A hatch on a mower's top panel has to open by 90 degrees with its hinge hidden under the panel. Design the moving half, which is screwed under the hatch.

The pivot line is the datum: x along it, y toward the hatch's free edge, z up, mm, hatch shut.

- Bearings: two slots 3.65 wide in end walls at x ±29.6 to ±31.5, open at the top. The panel closes them with a pad at z 1.85 that reaches to y 11.
- The panel covers the hinge as far as y 17.5, where its top stands at z 11.
- Hatch: bosses end at z 3, for 2.9 x 9.5 screws at (±22, 30) and (±39, 48).

The worst load is a hand pushing the open hatch past its end with 12 N, 142 from the pivots, against the pad. Rain gets in. There are two hatches on each mower, so we need 40,000 a year.

A straight arm would strike the panel's edge, so each arm is a gooseneck. It drops from the pivot and then follows a quarter circle about the pivot line, between radii 21.5 and 25.5. While the hatch turns, this bow moves within its own ring and passes about 0.8 mm clear of the panel's upper edge, which is √(17.5² + 11²) = 20.7 mm from the pivots.

Both arms, their pivots and a 2 mm bar between them are one moulding in PA6-GF30, so the pivots stay in line without assembly. The pivots are 3.4 mm thick and point inward, through the slotted walls.

The 12 N push gives 12 x 142 = 1,704 Nmm, or 852 for each arm. Where the arm meets the pad it is 14 mm wide and 3.4 mm thick, so it sees 852 / 27 = 32 MPa, which the glass-filled polyamide bears.

Two tails, 4 mm deep, carry the load out to the rear screws at y 48. Their screw heads are sunk.

The model, in CadQuery:

```python
"""Hinge yoke. Two goosenecks with pivots, on a bar and two tails that are screwed under a hatch. The pivots lie on x."""

import math
import cadquery as cq

SIDES = (1, -1)
SMALL_CLEAR = 3.3


def tan(degrees):
    return math.tan(math.radians(degrees))


def polar(radius, degrees, x=0.0, y=0.0):
    return x + radius * math.cos(math.radians(degrees)), y + radius * math.sin(math.radians(degrees))


def paired(*spots):
    """Each spot, and its twin across the middle plane."""
    return [(side * x, *rest) for x, *rest in spots for side in (SIDES if x else (1,))]


YOKE_X, YOKE_PIN, YOKE_ARM, YOKE_BOW, YOKE_BAR = 32, 3.4, 14, (21.5, 25.5), 13
YOKE_SCREWS, YOKE_SEAT, YOKE_TAIL = paired((22, 30), (YOKE_X + YOKE_ARM / 2, 48)), 3, (52.5, 4)  # the tail's end and depth
PIN_EASE = 0.002  # the pivot's radius stays this much inside the round end of the gooseneck


def yoke_slab():
    """The drafted room of one gooseneck."""
    height = YOKE_SEAT + YOKE_BOW[1] + 1
    narrowing = 2 * height * tan(0.6)
    return (
        cq.Workplane("XY", origin=(YOKE_X + YOKE_ARM / 2, 10, YOKE_SEAT))
        .rect(YOKE_ARM, 80)
        .workplane(offset=-height)
        .rect(YOKE_ARM - narrowing, 80 - narrowing)
        .loft(ruled=True)
    )


(inner, outer), (end, depth), half = YOKE_BOW, YOKE_TAIL, YOKE_PIN / 2

gooseneck = (
    cq.Workplane("YZ", origin=(YOKE_X, 0, 0))
    .moveTo(-half, 0)
    .threePointArc((0, half), (half, 0))
    .lineTo(*polar(inner, -84.5))
    .threePointArc(polar(inner, -43.75), polar(inner, -3))
    .lineTo(inner + 0.1, YOKE_SEAT)
    .lineTo(outer + 0.1, YOKE_SEAT)
    .lineTo(*polar(outer, -3))
    .threePointArc(polar(outer, -48), polar(outer, -93))
    .close()
    .extrude(YOKE_ARM)
    .intersect(yoke_slab())
)
pivot = cq.Workplane("YZ", origin=(YOKE_X - 5, 0, 0)).circle(half - PIN_EASE).extrude(6)
tail = cq.Workplane("XY", origin=(YOKE_X + YOKE_ARM / 2, (end + inner + 2) / 2, YOKE_SEAT - depth)).box(
    YOKE_ARM, end - inner - 2, depth, centered=(True, True, False)
)
bar = cq.Workplane("XY", origin=(0, inner + YOKE_BAR / 2 + 0.1, YOKE_SEAT - 2)).box(
    2 * (YOKE_X + YOKE_ARM), YOKE_BAR - 0.2, 2, centered=(True, True, False)
)

# the underside of the tails, with y kept
underside = cq.Plane(origin=(0, 0, YOKE_SEAT - depth), xDir=(-1, 0, 0), normal=(0, 0, -1))

yoke = (
    gooseneck.union(pivot)
    .union(tail)
    .mirror("YZ", union=True)
    .union(bar)
    .copyWorkplane(cq.Workplane(underside))
    .pushPoints(YOKE_SCREWS)
    .cboreHole(SMALL_CLEAR, 6.2, depth - 2)
)

result = yoke
```
